An LED position lamp on an aircraft's wing tip needs a clear cover against rain and an airstream of 240 km/h. The lamp is a slot shape 90 x 26 mm and stands 15 mm out from the tip's flat end face; that face is about 53 mm high at the lamp's centre and gets lower towards nose and tail. Light must leave outwards and to all sides, and with one on each wing tip the works needs 50 a year.

Fifty clear covers a year are too few for a polished mould, so I print them in clear resin.

The cover is a shallow dome, 176 x 52 mm and 35 mm high. Its height across uses all of the end face, and towards the corners the rim overhangs it by up to about 1.5 mm. Along the chord it is almost twice as long as the lamp, so light also leaves forwards and aft at a flat angle. Corners of 24 mm follow the narrowing section, and a 16 mm radius round the outer edge eases the air over the front end and leaves no sharp rim to chip. Behind the blunt aft end the air still breaks away, which costs a little drag.

The wall is an even 2 mm, so the light isn't bent by changes in thickness. About 18 mm of air stays between lamp and cover.

The open rim is glued to the tip. It is some 415 mm long and 2 mm wide, so, less the overhang, about 700 mm² holds against a suction of roughly 25 N (2.7 kPa on 0.009 m²).

The part in build123d (millimetres):

```python
"""Light cover."""

from functools import cache
from build123d import *

PRINT_WALL = 2.0
BOND = 0.15  # glue line
SPAN = 7000
WING = dict(root=(700, 1400), tip=(3465, 520), edge=5500, z=1292, thick=0.11, camber=0.012)
LIGHT_HALF = (88, 26)


@cache
def make_light_cover():
    height = SPAN / 2 - WING["tip"][0] - BOND
    with BuildPart() as cover:
        for wall, mode in ((0, Mode.ADD), (PRINT_WALL, Mode.SUBTRACT)):
            with BuildPart(mode=mode) as dome:
                with BuildSketch():
                    RectangleRounded(2 * (LIGHT_HALF[0] - wall), 2 * (LIGHT_HALF[1] - wall), 24 - wall)
                extrude(amount=height - wall)
                fillet(dome.edges().group_by(Axis.Z)[-1], 16 - wall)
    return cover.part


result = make_light_cover()
```
